Ball bushes with an 8 mm bore run along this guide rod in a pen plotter, back and forth for hours at up to 50 mm/s. It stands between two flat faces 496 mm apart. At each end one M4 screw on the rod's axis comes through the face, reaches 6 mm beyond it and pulls the rod tight. The most heavily loaded rod carries 11 N at mid-span and may sag 1 mm, its own weight included. The bushes are pushed on over the ends and have lip seals. The air is that of a classroom, and hands will touch the rod. A plotter has four, which makes 8,000 a year.

Balls rolling on a soft rod would wear tracks into it, so I start from 8 mm shafting that is sold hardened, ground and chromed. The chrome also resists fingerprints. The work left is to saw it to 496 mm, face the ends and tap them.

Treated as free to tilt at both ends, the rod sags 11 × 496³/(48 × 205,000 × 201) = 0.68 mm under its load. Its own 1.9 N adds 0.07 mm, so it stays within 1 mm.

Only the skin is hard, and the core can be drilled. The M4 thread is 9 mm deep for a screw that reaches 6, so the screw pulls up on the face before it runs out of thread. The 3.3 mm drilling goes to 12 mm and gives the tap room. A 0.5 mm chamfer at each end leads the bush's seals and balls on without damage.

The part in CadQuery (millimetres):

```python
"""Rod."""

import cadquery as cq

M4 = 4
M4_PITCH = 0.7
M4_CORE = M4 - M4_PITCH
SIDE_BEAM_L = 496
ROD_D, ROD_L, ROD_THREAD, ROD_CHAMFER = 8, SIDE_BEAM_L, 9, 0.5
ROD_DRILL = 12

rod = (
    cq.Workplane("XY")
    .circle(ROD_D / 2)
    .extrude(ROD_L / 2, both=True)
    .edges("%CIRCLE and (>Z or <Z)")
    .chamfer(ROD_CHAMFER)
)
for end in (">Z", "<Z"):
    rod = rod.faces(end).workplane(origin=(0, 0, 0)).hole(M4_CORE, ROD_DRILL)
    rod = rod.faces(end).workplane(origin=(0, 0, 0)).hole(M4, ROD_THREAD)

result = rod
```
